- Presses a detector coil onto its holder, so that the coil can still be turned 20° each way by hand against friction.
- Datum: the clamp bolt's axis and the top of the rubber washer that this part sits on.
- Rubber washer: 42 in diameter.
- Bolt: nylon M8 × 80, with a 24 × 2 washer under its head. The holder's underside is 45 below the datum, and the bolt must not stick out there.
- The holder has a fixed nose with a flat upright face 36 behind the axis, 17 wide, rising 6.5 above the datum.
- The part must not turn with the coil, or it would loosen the bolt.
- Clamping force about 500 N. No metal. Outdoors.
- 20 a year.

Height comes from the bolt: 80 - 45 - 2 = 33 mm, which brings its end flush with the holder's underside.

To stop rotation, a tail 24 wide and 19 high reaches back to 0.3 mm from the nose's flat face. The puck can turn only about 2° before the tail meets the nose, so the coil slips on the rubber and the bolt stays put.

The underside is 52 across and covers the whole rubber washer, so 500 N spreads to about 0.4 MPa. The bore is 8.4. The body widens to 54 above a shallow waist.

With a round body, a flat tail and 20 a year, printing in PA12 needs no tooling and keeps metal away from the coil.

The part in build123d (millimetres):

```python
"""Clamp puck."""

from build123d import *

COIL_X = -638
CLAMP_X = 146
CLAMP_D = 54
JAW_W = 24
PUCK_H = 33
SLIDE_PLAY = 0.3
HINGE_X = -432
JAW_REACH = HINGE_X - COIL_X - CLAMP_X
NOSE_STEPS = (14, 18, 24)


def half_section(*points):
    """The (radius, z) outline of a turned piece."""
    with BuildSketch(Plane.XZ) as section:
        Polygon(*points, align=None)
    return section.sketch


r, waist = CLAMP_D / 2, 21
with BuildPart() as puck:
    revolve(half_section((8.4 / 2, 0), (r - 1, 0), (r - 1, waist - 2), (r - 3, waist), (r, waist + 2), (r, PUCK_H - 2), (r - 2, PUCK_H), (8.4 / 2, PUCK_H)), Axis.Z)
    with Locations((r / 2, 0)):
        Box(JAW_REACH - NOSE_STEPS[-1] - SLIDE_PLAY - r / 2, JAW_W, waist - 2, align=(Align.MIN, Align.CENTER, Align.MIN))

result = puck.part
```
